Hidden in a plastic grip, this core carries 400 N pressed down on the middle of a robot's handle into two steel lugs on the frame. Taking the bar's middle as datum, the grip's cavity, 24 mm wide and 21 mm high, runs across, bends forward to arms 238 mm to each side and turns inward 128 mm ahead, with centre-line radii of 100 and 24 mm; from there the core passes through shell slots 34 mm wide and 20 mm high, centred 194 mm out. The lugs' top faces lie 6 mm below the datum and begin 212 mm ahead, with M5 screws 187 mm out at 222 and 288 mm; a thumb control needs M4 threads 114 and 138 mm to the right, and its 2.5 mm lead shares the cavity. We build 1,000 a year.

All the interfaces lie in one plane, so the core is a flat bow, laser cut from 12 mm 6061-T6 with no bends or welds. Steel of the same size would weigh nearly three times as much. The thickness sets its underside on the lugs and leaves 4.5 mm above and below for the lead.

Inside the grip it is 22 mm wide. Two 15 mm tongues pass the shell's slots and lie on the lugs. They are the weak place. Each takes 200 N × 212 mm = 42 N m at the lug's edge, which is 118 MPa. If the far screw held alone, 37 N m would reach the first screw's hole, where 9.5 mm of width is left: 37,000 / 228 = about 160 MPa, against a yield near 275.

The middle sags some 6 to 8 mm at full load, by estimate, which has to be tested. The M4 threads are cut straight into the bar.

CAD program (FreeCAD, mm):

```python
"""Handle core."""

import math
import FreeCAD as App
import Part
from FreeCAD import Vector

HANDLE_LINE = (238, 100, 128, 197)
THUMB_X, TONGUE_X, TONGUE_SCREWS, CORE = 126, 187, (222, 288), 12  # tongues and core
SIDES = (-1, 1)


def outline(points):
    """A face through corners (u, v, radius)."""
    corners = [Vector(u, v, 0) for u, v, _ in points]
    arcs = []
    for i, (_, _, radius) in enumerate(points):
        corner = corners[i]
        back = (corners[i - 1] - corner).normalize()
        ahead = (corners[(i + 1) % len(corners)] - corner).normalize()
        half_angle = back.getAngle(ahead) / 2
        inward = (back + ahead).normalize()
        setback = radius / math.tan(half_angle)
        arcs.append((corner + back * setback,
                     corner + inward * (radius / math.sin(half_angle) - radius),
                     corner + ahead * setback))
    edges = []
    for i, (start, middle, end) in enumerate(arcs):
        edges.append(Part.Arc(start, middle, end).toShape())
        edges.append(Part.LineSegment(end, arcs[(i + 1) % len(arcs)][0]).toShape())
    return Part.Face(Part.Wire(edges))


def mirrored(half):
    """Corners of a symmetric outline from those of its right half."""
    return half + [(-p[0], *p[1:]) for p in reversed(half) if p[0]]


def plate(face, low, high, holes):
    """A flat plate with round holes (u, v, diameter)."""
    piece = face.translated(Vector(0, 0, low)).extrude(Vector(0, 0, high - low))
    return piece.cut([Part.makeCylinder(d / 2, high - low + 2, Vector(u, v, low - 1)) for u, v, d in holes])


side, turn, end, _ = HANDLE_LINE
h, tip = 11, TONGUE_SCREWS[1] + 11
edge = outline(mirrored([(side + h, -h, turn + h), (side + h, end + h, 24 + h), (TONGUE_X + 7.5, end + h, 1), (TONGUE_X + 7.5, tip, 3), (TONGUE_X - 7.5, tip, 3),
                         (TONGUE_X - 7.5, end - h, 4), (side - h, end - h, 24 - h), (side - h, h, turn - h)]))

result = plate(edge, -CORE / 2, CORE / 2, [(s * TONGUE_X, y, 5.5) for s in SIDES for y in TONGUE_SCREWS] + [(THUMB_X + x, 0, 4) for x in (-12, 12)])
Part.show(result)
```
